When a robot's arm folds, it comes to rest against a rubber pad. This part carries the pad above the frame's top rail, on the rail's inboard side.

Measure lengths from the arm's pivot toward its tip, and heights from the rail's top.
- Pad: 54 x 8 x 4 mm, glued on, centred at 72 mm.
- The arm's flat side covers heights from 32 to 54 mm there, with a 6.5 mm slot along its middle, and lies in line with the rail's inboard face.
- The part's seat is 4 mm inboard of that face, on a packing piece that reaches from the rail's top to 25 mm below it.
- M6 screws come through the rail from outside at 52 and 81 mm, 11 mm below its top.
- The air cylinder presses the arm on the pad with 910 N, pushing it inboard.

Two parts, one robot.

The arm pushes the plate away from the rail, so only the screws hold it. The pad's middle is 35 mm above the rail's top and the screws are 11 mm below it, a lever of 46 mm. That makes 910 x 46 = 42 N m at the screw line, where the two holes leave 46 mm of the 58 mm width. In 6 mm plate the stress is about 150 MPa. 6061-T6 yields near 275 MPa, so it holds.

The plate is 64 mm high and reaches 14 mm below the screws. That lower edge bears on the packing and keeps the pull to about 2 kN a screw.

A flat blank suits the laser. The two screw holes are tapped M6, so no loose nuts are needed inboard. The top edge is 39 mm above the rail, and the pad lies along it, with its whole length and most of its height against the arm. One further 6 mm hole sits near the top.

The part in CadQuery (millimetres):

```python
"""Stop plate. The folded arm lies against the pad along its top edge.

Drawn flat, y being up: the arm's pivot is at x = 510, its tip lies toward -x, and the rail's top is y = 231.
"""

import cadquery as cq

PLATE = 6.0
PLATE_CORNER = 2.0
STOP_X0, STOP_X1, STOP_Z0, STOP_TOP, STOP_HOLE, STOP_HOLE_D = 409.0, 467.0, 206.0, 270.0, (456.0, 258.0), 6.0
STOP_SCREWS_X = (429.0, 458.0)
STOP_SCREW_Z = 220.0
STOP_SCREW_D = 6.0

STOP_SCREWS = [(x, STOP_SCREW_Z) for x in STOP_SCREWS_X]

plate = (
    cq.Workplane("XY")
    .moveTo((STOP_X0 + STOP_X1) / 2, (STOP_Z0 + STOP_TOP) / 2)
    .rect(STOP_X1 - STOP_X0, STOP_TOP - STOP_Z0)
    .extrude(PLATE)
    .edges("|Z")
    .fillet(PLATE_CORNER)
)

screw_holes = cq.Workplane("XY").pushPoints(STOP_SCREWS).circle(STOP_SCREW_D / 2).extrude(PLATE)
stop_hole = cq.Workplane("XY").pushPoints([STOP_HOLE]).circle(STOP_HOLE_D / 2).extrude(PLATE)

result = plate.cut(screw_holes).cut(stop_hole)
```
